Hedge shears have two levers crossing at a bolt; this is the lower one, from tip to grip. Origin: bolt axis on the sliding plane; x toward the hands, y toward the cutting side, z away from the mate.

- Cut 5 mm green shoots over at least 170 mm without letting them slide out. The mate's edge ends at x −213, y −1, and its tip stands 0.7 mm past z = 0. The edges must touch wherever they cross.
- Bolt neck: 8.38 mm square, 1 mm corners, 3.2 mm long; it must not turn.
- Rubber stop: centred at x 62, z −4, mouth at y 8.5. Its 3.6 mm wide slot has a pocket 5.5 mm deep, 6.5 mm across the neck, 8.2 mm inside.
- Grip: seats at x 75, y 35, z −6.6, splayed 9° outward and tilted 12° toward the mate. Bore 11 × 86 mm, behind a 17.5 × 4.4 mm slot.
- Hand: 100 N at x 250; 500 N pull.
- 50,000 a year, used outdoors.

One piece of 4 mm C45 strip can be blade, shank and tang, so I blank it, bend it and harden only the cutting part. Grinding the inner face leaves 3.8 mm there, which hides the 3.2 mm bolt neck. An 8.5 mm square hole holds the neck.

The blade is bowed 0.7 mm toward its mate, so the two spring against each other where they cross. Three shallow troughs in the edge hold shoots, and a 30° bevel on the outer face puts the sharp edge in the sliding plane. The edge ends at y = 1, so the shut tips cross by 2 mm.

The shank bends 12° at an 8 mm inside radius to reach the grip. A barbed tab fills the stop's pocket.

The tang is 82 mm long and tapers from 14 to 12 mm, wider than the bore, so it wedges into the grip. Its root carries 100 × 180 / (4 × 14² / 6) = 138 MPa and the notch at its first barb at most about 170 MPa, safe for unhardened C45. The 21 mm shoulder cannot pass the slot.

CAD program (FreeCAD, mm):

```python
"""Lower blade."""

import FreeCAD as App
import Part
from FreeCAD import Vector
from math import cos, degrees, radians, sin, sqrt, tan

UPPER, LOWER = 1, -1  # the way a shank is bent from its blade's inner face
STRIP = 4
GROUND = 0.2  # comes off the inner face
THICK, MID = STRIP - GROUND, STRIP / 2 - GROUND
EDGE_START, EDGE_END = (-19, 15), (-213.5, 1)  # shut, the tips cross by 2
BOW_X, BOW_L, BOW_R = EDGE_START[0], 197, 28000
BOW = degrees(BOW_L / BOW_R)
WAVES = {UPPER: [(-41, 12), (-65, 14), (-97, 11), (-120, 12), (-150, 8.5), (-175, 7.5)],
         LOWER: [(-32, 13.5), (-48, 14.5), (-70, 12.5), (-98, 14), (-127, 11.5), (-160, 11)]}
BEVEL = 30  # wedge angle
EDGE_STOCK = 0.6  # the blank's torn rim, which the bevel takes off
BACK, TIP_R = [(-213.5, -3), (-172, -15), (-128, -19)], 2.6
LUG_END, LUG_Y, BUMPER_X = 71.5, 8.5, 62.5  # the lug carries the bumper
HEEL = [(24.5, -16.5, 3), (30, -7, 10), (31.5, 0, 4), (43, LUG_Y, 8)]
SHANK = [(58, 41), (42, 34.5), (20, 23.5), (2, 17)]  # its outer edge
TAB = [(2.8, 0, 0.8), (4.3, -3.3, 1.2), (2.5, -5.5, 1)]  # half of the bumper's barbed tab
SHOULDER, SHOULDER_W, SPLAY = (75.5, 35), 21, 9  # where the ferrule seats, and the angle of the handle
TANG_L, TANG_W, TANG_END_W, TANG_ROOT_R, TANG_LEAD, TANG_TIP_W = 82, 14, 12, 2, 8, 8
BARBS, BARB_L, BARB_H = (24, 36, 48), 8, 0.8
BEND, BEND_R, BEND_K = 12, 8, 0.43  # lifts the knuckles off the hedge
BEND_L = radians(BEND) * (BEND_R + BEND_K * STRIP)
BEND_X = {LOWER: 34}
BEND_X[UPPER] = BEND_X[LOWER] + 2 * MID / tan(radians(BEND))  # brings both shanks and bumpers into one plane
HOLE, HOLE_R = 8.5, 1  # reamed in the upper blade, square in the lower


def spline(points):
    curve = Part.BSplineCurve()
    curve.interpolate([Vector(x, y, 0) for x, y in points])
    return curve.toShape()


def arc(start, mid, end):
    return Part.Arc(start, mid, end).toShape()


def end_point(edge):
    return edge.valueAt(edge.LastParameter)


def round_corners(outline, corners):
    """Draw the straight run from the back, rounding every corner before the last."""
    for before, (x, y, radius), after in zip([BACK[-1], *corners], corners, corners[1:]):
        corner = Vector(x, y, 0)
        back = (Vector(before[0], before[1], 0) - corner).normalize()
        ahead = (Vector(after[0], after[1], 0) - corner).normalize()
        half = back.getAngle(ahead) / 2
        start = corner + back * (radius / tan(half))
        mid = corner + (back + ahead).normalize() * (radius / sin(half) - radius)
        end = corner + ahead * (radius / tan(half))
        outline = outline + [Part.makeLine(end_point(outline[-1]), start), arc(start, mid, end)]
    return outline


def round_shoulder(outline, corner, radius):
    """Round the last corner into the shank's outer edge, and draw that edge."""
    root = (EDGE_START[0], EDGE_START[1] + EDGE_STOCK)
    shank = spline([corner, *SHANK, root])
    corner = Vector(corner[0], corner[1], 0)
    inward = Vector(-cos(radians(SPLAY)), -sin(radians(SPLAY)), 0)
    low, high = 0.0, 5.0 * radius
    for _ in range(50):  # find where the arc touches the curved edge
        at = (low + high) / 2
        end = shank.valueAt(at)
        along = shank.tangentAt(at)
        centre = end + Vector(-along.y, along.x, 0) * radius
        if (centre - corner).dot(inward) < radius:
            low = at
        else:
            high = at
    start = centre - inward * radius
    mid = centre + (corner - centre).normalize() * radius
    return outline + [
        Part.makeLine(end_point(outline[-1]), start),
        arc(start, mid, end),
        shank.Curve.toShape(at, shank.LastParameter),
    ]


def tab_corners(x, y):
    return [(x - u, y + v, r) for u, v, r in TAB] + [(x + u, y + v, r) for u, v, r in TAB[::-1]]


def tang_corners():
    """Shoulders and barbed tang, from the shank's inner edge round to its outer edge."""
    taper = (TANG_W - TANG_END_W) / 2 / (TANG_L - TANG_LEAD)
    half = [(0, SHOULDER_W / 2, 1), (0, TANG_W / 2, TANG_ROOT_R)]
    for at in BARBS:
        side = TANG_W / 2 - taper * at
        half += [(at - BARB_L, side + taper * BARB_L, 2), (at, side - BARB_H, 1), (at + BARB_H, side, 1)]
    half += [(TANG_L - TANG_LEAD, TANG_END_W / 2, 2), (TANG_L, TANG_TIP_W / 2, 2)]
    both = [(u, -v, r) for u, v, r in half] + half[::-1]
    c, s = cos(radians(SPLAY)), sin(radians(SPLAY))
    return [(SHOULDER[0] + u * c - v * s, SHOULDER[1] + u * s + v * c, r) for u, v, r in both]


def cutting_edge(way, stock=0):
    return spline([(x, y + stock) for x, y in (EDGE_START, *WAVES[way], EDGE_END)])


def blade_outline(way):
    corners = [*HEEL, *tab_corners(BUMPER_X, LUG_Y), (LUG_END, LUG_Y, 1), *tang_corners()]
    half = (EDGE_END[1] + EDGE_STOCK - BACK[0][1]) / 2
    tip = Vector(BACK[0][0] - TIP_R + sqrt(TIP_R**2 - half**2), BACK[0][1] + half, 0)
    back = [Vector(x, y, 0) for x, y in BACK]
    edge = cutting_edge(way, EDGE_STOCK)
    outline = [edge, arc(end_point(edge), tip, back[0]), arc(*back)]
    outline = round_corners(outline, corners)
    outline = round_shoulder(outline, corners[-1][:2], corners[-1][2])
    return Part.Face(Part.Wire(outline))


def bent(way, share=1):
    """Where the flat shank goes after this share of the bend."""
    centre = MID + way * (BEND_R + STRIP / 2)
    return (
        App.Placement(Vector(BEND_X[way], 0, centre), App.Rotation(Vector(0, 1, 0), -way * BEND * share))
        * App.Placement(Vector(-BEND_X[way] - BEND_L * share, 0, -centre), App.Rotation())
    )


def wheel_path(edge):
    """The cutting edge, and the grinding wheel's run-out past the tip."""
    tip = end_point(edge)
    return Part.Wire([edge, Part.makeLine(tip, tip + edge.tangentAt(edge.LastParameter) * STRIP)])


def bowed(z, share):
    """A point of the bowed front, seen from the side."""
    angle = radians(BOW) * share
    return Vector(BOW_X - (BOW_R + z) * sin(angle), -BOW_L, (BOW_R + z) * cos(angle) - BOW_R)


way = LOWER

outline, edge, run = blade_outline(way), cutting_edge(way), 1 / tan(radians(BEVEL))
blank = outline.translated(Vector(0, 0, -GROUND)).extrude(Vector(0, 0, STRIP))
heel, up = edge.valueAt(edge.FirstParameter), Vector(0, 0, 1)
outward = edge.tangentAt(edge.FirstParameter).cross(up)
wedge = [heel + up * z + outward * out for z, out in [(-1, run), (STRIP, -STRIP * run), (STRIP, run)]]
bevel = wheel_path(edge).makePipeShell([Part.makePolygon(wedge + wedge[:1])], True, False)
# the bevel runs straight from heel to tip
bevel = bevel.rotated(Vector(BOW_X, 0, 0), Vector(0, 1, 0), -BOW / 2)

# The blank is bent behind the pivot: bowed front, knee, tilted shank.
knee = []
for share in (0, 0.5, 1):
    shank = blank.common(Part.makeBox(200, 200, 200, Vector(BEND_X[way] + BEND_L * share, -100, -100)))
    section = min(shank.Faces, key=lambda face: face.CenterOfMass.x).OuterWire
    section.Placement = bent(way, share) * section.Placement
    knee.append(section)
shank.Placement = bent(way) * shank.Placement

side = Part.Wire([  # the front from the side, as bowed and ground
    arc(bowed(0, 0), bowed(0, 0.5), bowed(0, 1)),
    Part.makeLine(bowed(0, 1), bowed(THICK, 1)),
    arc(bowed(THICK, 1), bowed(THICK, 0.5), bowed(THICK, 0)),
    Part.makeLine(bowed(THICK, 0), Vector(BEND_X[way], -BOW_L, THICK)),
    Part.makeLine(Vector(BEND_X[way], -BOW_L, THICK), Vector(BEND_X[way], -BOW_L, 0)),
    Part.makeLine(Vector(BEND_X[way], -BOW_L, 0), bowed(0, 0)),
])
front = Part.Face(side).extrude(Vector(0, 2 * BOW_L, 0))
front = front.common(outline.translated(Vector(0, 0, -STRIP)).extrude(Vector(0, 0, 2 * STRIP)))

blade = front.fuse(Part.makeLoft(knee, True)).fuse(shank).cut(bevel)

# pivot hole
if way == UPPER:
    hole = Part.makeCylinder(HOLE / 2, STRIP)
else:
    hole = Part.makeBox(HOLE, HOLE, STRIP, Vector(-HOLE / 2, -HOLE / 2, 0))
    hole = hole.makeFillet(HOLE_R, [e for e in hole.Edges if e.BoundBox.ZLength > STRIP / 2])

result = blade.cut(hole)
Part.show(result)
```
